Each of a survey boat's two underwater sensors sits in a shoe at the foot of a short leg. Design the leg, measured down from the axis of the arm that it hangs from.

- Top: a socket of 18.4 mm bore in the arm's bracket, mouth at 54, floor at 12, with an M4 bolt running fore and aft at 44.
- Bottom: the shoe's socket of the same bore, mouth at 115, floor at 143, with an M4 bolt running across the boat at 128.
- Knock: 100 N fore or aft on the shoe's sole, at 185.
- The sensor's cable is tied along the outside.
- Lower end just above the waterline when working, so often wetted, by fresh or brackish water.
- Yearly need: 50.

The bolt hole at the top decides this piece. It runs fore and aft, in line with the knock, so it takes metal from just where bending is greatest. The lever is 185 − 44 = 141 mm, and the moment 14.1 N m.

An 18 mm tube with a 1.5 mm wall keeps a section modulus of about 194 mm³ across that hole, so the nominal stress is 73 MPa. 6061-T6 yields near 240, which leaves room for the stress raised at the hole's edge. The lower hole runs across the boat, on the neutral side, and matters little.

The two bolts at right angles fix the shoe's heading as well as its height. The tube is sawn to 131 mm, so it fills both sockets to their floors, drilled 4.5 mm in a jig, and anodised for the water.

The model, in FreeCAD:

```python
"""Leg."""

import FreeCAD as App
import Part
from FreeCAD import Vector

X, Y, Z = Vector(1, 0, 0), Vector(0, 1, 0), Vector(0, 0, 1)
CLEAR = {3: 3.4, 4: 4.5, 5: 5.5, 6: 6.6}  # clearance holes, ISO 273 medium
LEG_D = 18
TUBE_WALL = 1.5
LEG_TOP, LEG_BOTTOM, LEG_BOLT_Z, SHOE_BOLT_Z = -12, -143, -44, -128  # from the arm's axis


def drill(d, start, way, depth):
    return Part.makeCylinder(d / 2, depth, start, way)


LEG_HOLES = [(CLEAR[4], Z * LEG_BOLT_Z, X), (CLEAR[4], Z * SHOE_BOLT_Z, Y)]
d = LEG_D
start = Z * LEG_BOTTOM
way = Z
length = LEG_TOP - LEG_BOTTOM
holes = LEG_HOLES
wall = TUBE_WALL

part = Part.makeCylinder(d / 2, length, start, way)
part = part.cut(Part.makeCylinder(d / 2 - wall, length, start, way))
for size, middle, across in holes:
    part = part.cut(drill(size, middle + across * d, across * -1, 2 * d))

result = part
Part.show(result)
```
